This fitting ends a robot's forearm and must let a dealer take off the wrist with a 5.5 mm wrench from the side. The wrist joint has a Ø70 recess, 5 mm deep, whose floor is height 0, with ten M3 hexagon screws standing in it on Ø61, at 30° steps without two opposite places; at one of these a radial M2.5 screw, 2.5 mm up, fixes the angle, with its head in a 4.6 mm notch in the recess's wall. The forearm tube, 75 mm outside with a 68 mm socket 26 mm deep, starts at height 10.5 and is bonded on, clocked by a 3 mm radial pin 5.5 mm further up, in line with the M2.5 screw; a 3 mm wire bundle passes through, hard stops of the arm bend it with less than 280 N m, a rubber band will close the outside, and 4,000 are needed a year.

Wrist and forearm must part without disturbing the glued tube, so the screws stay in the wrist and this end has ten keyholes. A 6.8 mm hole passes each head, and an 11° twist seats it on the 6 mm plate.

Above the plate a groove 3.7 mm high goes in to Ø53. The screw head with its washer takes 2.5 mm of that, and the wrench reaches it from the side. The groove's floor is the weakest section: with the 46 mm bore, even 280 N m gives only 280,000 / 6,320 = 44 MPa.

I turn it from 6061 hollow bar, because pilot and spigot must share one axis, then mill the keyholes and anodise it. The spigot is 67.85 mm in diameter and 25 mm long, bored out to 58 mm to save weight, with a reamed hole for the clocking pin. A Ø72.4 collar below the tube gives the rubber band its seat.

CAD program (CadQuery, mm):

```python
"""Forearm end."""

import math
import cadquery as cq

EPOXY = 0.15
LEAD_IN = 0.4
PITCH = {2.5: 0.45}
CLEARANCE = {3: 3.4}
PIN_D = 3  # dowels that clock the arm ends and the tool
RECESS = 5
RIM_GAP = 0.2
POSITION_M = 2.5
KEYHOLE_PLATE = 6
PILOT_D, PILOT_PLAY = 70, 0.07
COUPLING_M, COUPLING_PCD, COUPLING_PLACES = 3, 61, 12
KEYHOLE_D, TWIST = 6.8, 11
NECK_D = 53
SOCKET_DEPTH = 25
FOREARM_TUBE_D = 75
FOREARM_SOCKET_D = 68
END_GROOVE, END_HEIGHT, END_COLLAR_D, END_BORE = 3.7, 10.5, 72.4, 46
KEY_PIN_LENGTH = 6
KEY_PIN_INSET = 5.5
POSITION_DEPTH = 6


def polar(r, angle):
    return r * math.cos(math.radians(angle)), r * math.sin(math.radians(angle))


def steps(start, *rows, bore=False):
    """The (r, z) outline of turned steps (diameter, end z), with a lead-in on each open edge."""
    points, way = [], -1 if bore else 1
    for k, (d, end) in enumerate(rows):
        lead_in = LEAD_IN if end - start >= 1 else LEAD_IN / 2
        first, last = (min(lead_in, way * (d - rows[n][0]) / 5) if 0 <= n < len(rows) else lead_in for n in (k - 1, k + 1))
        points += [(d / 2 - way * first, start), (d / 2, start + first)] if first > 0 else [(d / 2, start)]
        points += [(d / 2, end - last), (d / 2 - way * last, end)] if last > 0 else [(d / 2, end)]
        start = end
    return points


def coupling_angles():
    """Even steps, with two opposite places left empty; the position screw takes the first."""
    return [360 * k / COUPLING_PLACES for k in range(COUPLING_PLACES) if k % (COUPLING_PLACES // 2)]


def keyhole():
    """A keyhole whose slot starts on the x axis."""
    r, w = COUPLING_PCD / 2, CLEARANCE[COUPLING_M] / 2
    slot = (
        cq.Workplane("XY")
        .moveTo(*polar(r + w, TWIST))
        .threePointArc(polar(r + w, TWIST / 2), (r + w, 0))
        .threePointArc((r, -w), (r - w, 0))
        .threePointArc(polar(r - w, TWIST / 2), polar(r - w, TWIST))
        .close()
        .extrude(KEYHOLE_PLATE)
    )
    head = cq.Workplane("XY").moveTo(*polar(r, TWIST)).circle(KEYHOLE_D / 2).extrude(KEYHOLE_PLATE)
    return slot.union(head)


def radial_hole(r, z, d, depth):
    """A hole that goes in towards the axis from radius r."""
    return cq.Workplane("YZ", origin=(r, 0, z)).circle(d / 2).extrude(-depth)


end = END_HEIGHT + SOCKET_DEPTH
outside = steps(0, (PILOT_D - PILOT_PLAY, RECESS + RIM_GAP), (END_COLLAR_D, END_HEIGHT), (FOREARM_SOCKET_D - EPOXY, end))
inside = steps(0, (END_BORE, END_HEIGHT + 3.5), (FOREARM_SOCKET_D - 10, end), bore=True)
part = cq.Workplane("XZ").polyline(outside + inside[::-1]).close().revolve(360, (0, 0, 0), (0, 1, 0))

# wrench groove
part = part.cut(
    cq.Workplane("XY", origin=(0, 0, KEYHOLE_PLATE))
    .circle(FOREARM_TUBE_D / 2)
    .circle(NECK_D / 2)
    .extrude(END_GROOVE)
)

for angle in coupling_angles():
    part = part.cut(keyhole().rotate((0, 0, 0), (0, 0, 1), angle))

# position screw: thread and tap drill
part = part.cut(radial_hole(PILOT_D / 2, RECESS / 2, POSITION_M, POSITION_DEPTH))
part = part.cut(
    radial_hole(PILOT_D / 2, RECESS / 2, POSITION_M - PITCH[POSITION_M], POSITION_DEPTH + 1.6 * PITCH[POSITION_M])
)

# key pin
part = part.cut(radial_hole(FOREARM_SOCKET_D / 2, END_HEIGHT + KEY_PIN_INSET, PIN_D, KEY_PIN_LENGTH))

result = part
```
